In each hind foot of a hopping toy, a pawl lets a small wheel roll forward and locks it when the foot kicks back, 1.8 times a second; two per toy make 200,000 a year. From its pivot, a fixed post of 2.65 mm, the wheel's axle lies 8.8 mm forward and 0.35 mm down, and the ratchet on it has 24 teeth with radial locking faces between 2.95 and 3.5 mm radius; a 1.6 mm stop pin stands 3.7 mm behind and 3.45 mm above the pivot, and 1.65 mm of width is free beside a second pawl. The pawl must fall in without a spring and hold 12 N if one foot takes the whole kick.

With no spring, weight and inertia have to close the pawl. Its strut reaches forward over the ratchet, so it drops in by itself. A round bob stands 4.2 mm above the pivot: when the foot jerks back, the bob lags and drives the tip down into the tooth. The bob also meets the stop pin after 9° of lift, so the pawl can't be thrown clear.

The strut is straight from pivot to tooth, and the tooth's push turns it further in. Its tip then rests on the ratchet's root, and with 12 N on the tooth the two together press toward the pivot with 12.8 N. Just behind the tip the strut is 1.27 mm high and 1.6 mm thick, and this force passes 0.56 mm below its middle. That gives 6 MPa of compression and 17 MPa of bending, 23 MPa in all, about a third of acetal's yield stress of some 65 MPa.

Acetal also slides dry on the post, with 0.1 mm of clearance so that friction doesn't hold up so light a piece. The flat outline with one through bore is simple to injection mould.

The model, in build123d:

```python
"""Long pawl."""

import math
from build123d import *

WHEEL_D = 12.5
WHEEL_X = 56.1
WHEEL_AT = (WHEEL_X, WHEEL_D / 2)
RATCHET_TEETH = 24
RATCHET_ROOT = 2.95
RATCHET_TIP = 3.5
PAWL_AT = (47.3, 6.6)
PAWL_TIP_WAY = 128
PAWL_T = 1.6
PAWL_PIN_D, PAWL_HUB_D, PAWL_HEAD = 2.6, 5.2, 1.5
PAWL_BOB = (4.2, 94)
PAWL_BOB_R = 2
SHAFT_PLAY = 0.15


def polar(r, angle, at=(0, 0)):
    return at[0] + r * math.cos(math.radians(angle)), at[1] + r * math.sin(math.radians(angle))


def bearing(a, b):
    return math.degrees(math.atan2(b[1] - a[1], b[0] - a[0]))


way = PAWL_TIP_WAY

at = lambda r, turn=0: Vector(polar(r, way + turn, WHEEL_AT)) - Vector(PAWL_AT)
tip, along = at(RATCHET_ROOT + 0.05), bearing(PAWL_AT, polar(RATCHET_TIP, way, WHEEL_AT))
with BuildPart() as strut:
    with BuildSketch():
        Circle(PAWL_HUB_D / 2)
        Polygon(polar(PAWL_HUB_D / 2 - 0.6, along - 90), at(RATCHET_TIP + 0.1, 360 / RATCHET_TEETH - 1), tip, at(RATCHET_ROOT + PAWL_HEAD), polar(PAWL_HUB_D / 2 - 0.6, along + 90), align=None)
        SlotCenterPoint(polar(PAWL_BOB[0] / 2, PAWL_BOB[1]), polar(*PAWL_BOB), PAWL_PIN_D)
        with Locations(polar(*PAWL_BOB)):
            Circle(PAWL_BOB_R)
        Circle((PAWL_PIN_D + SHAFT_PLAY) / 2, mode=Mode.SUBTRACT)
    extrude(amount=PAWL_T)

result = strut.part
```
